Insulating body of a right-angle power socket on a server board. In mm: x from centre, y back from the mating face, z above the board.
- Plug posts Ø6.25 × 14 at x ±5, z 5.4, flat at x ±3.7, up to 0.5 off line.
- Blade 1.7 × 8 at z 5, entering 7.3.
- Shroud edges, x ±3.2 to ±3.7, stop at y 8.3 under 80 N.
- Two contacts, 0.65 thick at x ±1.7, pushed in from behind: barb peaks at (y 18, z 8.75) and (21.2, 8.95); Ø1 feet below, 0.35 proud outward, resting at z 1.1; shoulder y 16.65; toe y 12.2; tails y 13.5 to 22.4.
- Three fingers each, 1.35 wide at z 3.1, 5, 6.9, reaching y 1.4; hold inner faces at x ±0.87, y 7.7.
- Board holes 2.6 at x ±5.8, y 19: grip until soldered.
- 260 °C soldering, V-0, 250,000 a year.

Soldering at 260 °C rules out PBT, so I mould this in PPS-GF40, with the tool opening along the mating axis and one slide below for pegs and tail slots.

The bores are 6.6 mm with a 0.45 mm lead-in, which catches a post 0.62 mm off line. They open toward the middle, as no wall fits between post flats and shroud. Pads at y 8.3 take the shove; the 2 × 8.6 mm slot ends at 7.7, clear of the blade.

Behind it a rib separates the contacts. Ramped lands on the rib hold the fingers by their edges, so the crowns' middles slide in untouched.

Each contact sits in a 0.67 mm groove. Its roof steps from 8.85 down to 8.65, so both barbs bite 0.1 mm into uncut plastic, against ledges under the feet. Closed groove ends stop the shoulder and toe.

Hollows behind the bores keep the walls even. The 2.4 mm pegs have crush ribs 2.7 mm across to grip the board.

CAD program (CadQuery, mm):

```python
"""Housing."""

import cadquery as cq
from math import cos, radians, tan

DRAFT = 0.5
SLOPE = tan(radians(DRAFT))
WIDTH, LENGTH, HEIGHT = 19, 22.5, 10
GUIDE_R, GUIDE_Z = 4.5, 5.4
GUIDE_X = WIDTH / 2 - GUIDE_R
BELLY, ROOF = GUIDE_Z - GUIDE_R, GUIDE_Z + GUIDE_R
TOWER_W, TOWER_L = 6.2, 8.5
SLIT_W, SLIT_LEAD = 1, 0.4
SLIT_X = TOWER_W / 2 + SLIT_W
BLEND_L = 1.5  # from the tower down to the sunk band between the two seams on top
STOP_H, STOP_PROUD = 5.2, 0.2  # pads at the ends of the slits, where the plug's shroud lands
BORE_D, BORE_LEAD, BORE_FLAT_X = 6.6, 0.45, 3.5  # for the plug's guide posts of 6.25 x 14, flat 1.3 from their axis
BORE_DEPTH = 15
WALL = 1  # round the coring behind the sockets
SLOT_W, SLOT_H, SLOT_LEAD = 2, 8.6, 0.35  # for the plug's split blade of 1.7 x 8, with a nose of 7 degrees
SLOT_Z = HEIGHT / 2
SLOT_DEPTH, FRONT_WALL = 7.7, 0.8
POCKET_X, POCKET_H, RIB_W = 2.42, 6.2, 0.8  # at the rear face
LAND_H, LAND_START = 1.2, 0.1  # lands on the rib: their height, and how proud they begin at the rear
KEEL_W, KEEL_Y, KEEL_Z = 7.2, 11, 0.3  # thicker floor under the terminals, which roots the ledges in the side walls
SEAT_Z, SEAT_PLAY, SEAT_LEAD, CLEAR = 1.1, 0.02, 0.4, 0.2
GROOVE_TOPS, GROOVE_STEP_Y = (8.65, 8.85), 19.5  # a roof of its own for each barb
PEG_D, PEG_L, PEG_TIP, PEG_X, PEG_Y = 2.4, 3.8, 0.3, 5.8, 19  # for board holes of 2.6
CRUSH_D, CRUSH_L, CRUSH_LEAD = 2.7, 2.2, 8  # over the pegs' ribs, their length in the board, degrees of lead-in
PAD_D, PAD_X, PAD_YS = 1.5, 7, (10.5, 21.5)  # standoffs
STRIP = 0.65
FINGERS = 3
FINGER_PITCH = 1.9
FINGER_ZS = [SLOT_Z + (i - (FINGERS - 1) / 2) * FINGER_PITCH for i in range(FINGERS)]
GAP_ZS = [z - FINGER_PITCH / 2 for z in FINGER_ZS]
LEAN = 3.4
ROOT_Y = 16.2
ROW_X = 1.7  # middle of each plate and of its row of tails
LAND_X = ROW_X - (ROOT_Y - SLOT_DEPTH) * tan(radians(LEAN)) - STRIP / 2 / cos(radians(LEAN))
PLATE_FRONT = 16.65
PLATE_REAR = 22.4
GRIP_YS = (18, 21.2)  # at each a barb above and a foot below
FOOT_D, FOOT_H = 1, 0.35  # half-sheared studs that stand on the seat
TAILS = 4
TAIL_PITCH = 2.5
TAIL_W = 1.4
TAIL_YS = [PLATE_REAR - TAIL_W / 2 - i * TAIL_PITCH for i in range(TAILS)]
HEEL_Y = TAIL_YS[-1] - TAIL_W / 2
TOE_L = 1.3
TOE_Y = HEEL_Y - TOE_L


def facing_front(y, z=0):
    return cq.Workplane("XZ", origin=(0, y, z))


def facing_rear(y, z=0):
    return cq.Workplane(cq.Plane(origin=(0, y, z), xDir=(-1, 0, 0), normal=(0, 1, 0)))


def both_sides(corners):
    return corners + [(-x, y) for x, y in reversed(corners)]


def band_z(y):
    """Height of the band on top: flush with the roof at the slits, it sinks toward the rear with the draft"""
    return ROOF - (LENGTH - TOWER_L) * SLOPE - (y - TOWER_L) * SLOPE


def rear_hollows():
    """All that is open toward the housing's rear face."""
    # Pockets for the fingers, on both sides of the insulating rib
    pocket_mid = (POCKET_X + RIB_W / 2) / 2
    hollows = (
        facing_front(LENGTH)
        .pushPoints([(-pocket_mid, SLOT_Z), (pocket_mid, SLOT_Z)])
        .rect(POCKET_X - RIB_W / 2, POCKET_H)
        .extrude(LENGTH - FRONT_WALL, taper=DRAFT)
    )

    # Lands that ramp up along the rib: their front ends preload the fingers and set the gap between the crowns.
    # They bear on the fingers' edges, so the middle of each crown goes in untouched
    for z in GAP_ZS + [GAP_ZS[-1] + FINGER_PITCH]:
        land = (
            facing_front(LENGTH, z)
            .rect(RIB_W + 2 * LAND_START, LAND_H - 2 * (LENGTH - SLOT_DEPTH) * SLOPE)
            .workplane(offset=LENGTH - SLOT_DEPTH)
            .rect(2 * LAND_X, LAND_H)
            .loft()
        )
        hollows = hollows.cut(land)

    # Seats of the plates: a stepped roof groove and a floor groove, whose two ends stop the plate square
    low, high = GROOVE_TOPS
    for x in (-ROW_X, ROW_X):
        seat = (
            cq.Workplane("YZ", origin=(x, 0, 0))
            .polyline([
                (LENGTH, SEAT_Z), (LENGTH, high), (GROOVE_STEP_Y, high), (GROOVE_STEP_Y, low),
                (PLATE_FRONT, low), (PLATE_FRONT, SLOT_Z), (TOE_Y, SLOT_Z), (TOE_Y, SEAT_Z),
            ])
            .close()
            .extrude((STRIP + SEAT_PLAY) / 2, both=True)
        )
        hollows = hollows.union(seat)

    # Lead-ins of the grooves, and the ledges on which the feet stand
    mouth = [(STRIP / 2, LENGTH - SEAT_LEAD), ((STRIP + SEAT_LEAD) / 2, LENGTH)]
    for x in (-ROW_X, ROW_X):
        lead = (
            cq.Workplane("XY", origin=(x, 0, KEEL_Z))
            .polyline(both_sides(mouth))
            .close()
            .extrude(high - KEEL_Z)
        )
        hollows = hollows.union(lead)
    x, y = ROW_X + STRIP / 2 + FOOT_H + CLEAR, GRIP_YS[0] - FOOT_D / 2 - CLEAR
    ledge = (
        cq.Workplane("XY", origin=(0, 0, SEAT_Z))
        .polyline([(ROW_X, y - FOOT_D), (x - (LENGTH - y) * SLOPE, y), (x, LENGTH), (ROW_X, LENGTH)])
        .close()
        .extrude(FOOT_D + CLEAR)
    )
    hollows = hollows.union(ledge).union(ledge.mirror("YZ"))

    # Coring that keeps the walls even behind the guide sockets
    outer_x = WIDTH / 2 - WALL
    profile = (
        cq.Sketch()
        .push([((BORE_FLAT_X + outer_x) / 2, GUIDE_Z)])
        .rect(outer_x - BORE_FLAT_X, 2 * (GUIDE_R - WALL))
        .reset()
        .vertices(">X and >Y")
        .fillet(GUIDE_R - WALL)
        .reset()
        .vertices("<X or <Y")
        .fillet(WALL / 2)
        .reset()
    )
    coring = facing_front(LENGTH).placeSketch(profile).extrude(LENGTH - BORE_DEPTH - WALL, taper=DRAFT)
    return hollows.union(coring).union(coring.mirror("YZ"))


# Body, round at its upper corners
body = (
    cq.Sketch()
    .push([(0, GUIDE_Z)])
    .rect(WIDTH, 2 * GUIDE_R)
    .reset()
    .vertices(">Y")
    .fillet(GUIDE_R)
    .reset()
)
housing = facing_front(LENGTH).placeSketch(body).extrude(LENGTH, taper=DRAFT)

# Guide sockets and their lead-ins
between = (
    cq.Workplane("XY")
    .polyline(both_sides([(BORE_FLAT_X, 0), (BORE_FLAT_X + BORE_DEPTH * SLOPE, BORE_DEPTH)]))
    .close()
    .extrude(HEIGHT)
)
for x in (-GUIDE_X, GUIDE_X):
    centre, inward = cq.Vector(x, 0, GUIDE_Z), cq.Vector(0, 1, 0)
    bore = cq.Solid.makeCone(BORE_D / 2, BORE_D / 2 - BORE_DEPTH * SLOPE, BORE_DEPTH, centre, inward)
    lead = cq.Solid.makeCone(BORE_D / 2 + BORE_LEAD, BORE_D / 2 - BORE_LEAD, 2 * BORE_LEAD, centre, inward)
    housing = housing.cut(cq.Workplane(obj=bore).cut(between)).cut(cq.Workplane(obj=lead))

# Gap between the sockets, and the band that runs on from it to the rear, 1 narrower:
# from the gap's side at -x to the tower's side at +x
mouth = SLIT_X + TOWER_L * SLOPE
side = [(mouth + SLIT_LEAD, 0), (mouth, SLIT_LEAD), (SLIT_X, TOWER_L)]
gap = cq.Workplane("XY").polyline(both_sides(side)).close().extrude(HEIGHT)
band = (
    cq.Workplane("YZ", origin=(-SLIT_X, 0, 0))
    .polyline([(TOWER_L, band_z(TOWER_L)), (LENGTH, band_z(LENGTH)), (LENGTH, HEIGHT), (TOWER_L, HEIGHT)])
    .close()
    .extrude(SLIT_W + TOWER_W)
)
housing = housing.cut(gap).cut(band)

# Tower, blended into the band
tower = facing_front(TOWER_L, HEIGHT / 2).rect(TOWER_W, HEIGHT).extrude(TOWER_L, taper=DRAFT)
end = TOWER_L + BLEND_L
blend = (
    cq.Workplane("YZ")
    .polyline([(TOWER_L, band_z(TOWER_L)), (end, band_z(end)), (TOWER_L, HEIGHT)])
    .close()
    .extrude(TOWER_W / 2, both=True)
)
housing = housing.union(tower).union(blend)

# Pads at the ends of the slits, and the keel under the terminals
stops = facing_front(TOWER_L, SLOT_Z).rect(2 * BORE_FLAT_X, STOP_H).extrude(STOP_PROUD)
floor = BELLY + WALL / 2
keel = (
    cq.Workplane("XY", origin=(0, (KEEL_Y + LENGTH) / 2, KEEL_Z))
    .rect(KEEL_W, LENGTH - KEEL_Y)
    .extrude(floor - KEEL_Z)
)
housing = housing.union(stops).union(keel)

# Blade slot with its lead-in, and the hollows from the rear
slot = facing_rear(0, SLOT_Z).rect(SLOT_W, SLOT_H).extrude(SLOT_DEPTH, taper=DRAFT)
reach = SLOT_H / 2 + SLOT_LEAD
housing = (
    housing.cut(slot)
    .edges(cq.selectors.BoxSelector(
        (-SLOT_W, -SLOT_LEAD, SLOT_Z - reach), (SLOT_W, SLOT_LEAD, SLOT_Z + reach)
    ))
    .chamfer(SLOT_LEAD)
    .cut(rear_hollows())
)

# Floor slots for the tails
tail_slot_l = LENGTH - HEEL_Y + CLEAR
tail_slots = (
    cq.Workplane("XY")
    .pushPoints([(x, LENGTH - tail_slot_l / 2) for x in (-ROW_X, ROW_X)])
    .rect(STRIP + SEAT_PLAY, tail_slot_l)
    .extrude(SEAT_Z)
)
housing = housing.cut(tail_slots)

# Board pegs, and standoffs that leave room for the solder
peg_points = [(-PEG_X, PEG_Y), (PEG_X, PEG_Y)]
standoffs = (
    cq.Workplane("XY")
    .pushPoints([(x, y) for x in (-PAD_X, PAD_X) for y in PAD_YS])
    .circle(PAD_D / 2)
    .extrude(floor)
)
pegs = (
    cq.Workplane("XY", origin=(0, 0, -PEG_L))
    .pushPoints(peg_points)
    .circle(PEG_D / 2)
    .extrude(PEG_L + floor)
    .faces("<Z")
    .edges()
    .chamfer(PEG_TIP)
)
housing = housing.union(standoffs).union(pegs)

# Four crush ribs on each peg, the corners of a square, grip the board until it is soldered
ribs = (
    cq.Workplane("XY", origin=(0, 0, -CRUSH_L))
    .pushPoints(peg_points)
    .polygon(4, CRUSH_D)
    .extrude(CRUSH_L + floor)
)
rib_leads = (
    cq.Workplane("XY", origin=(0, 0, -CRUSH_L))
    .pushPoints(peg_points)
    .polygon(4, CRUSH_D)
    .extrude(PEG_TIP + CRUSH_L - PEG_L, taper=CRUSH_LEAD)
)
housing = housing.union(ribs).union(rib_leads)

result = housing
```
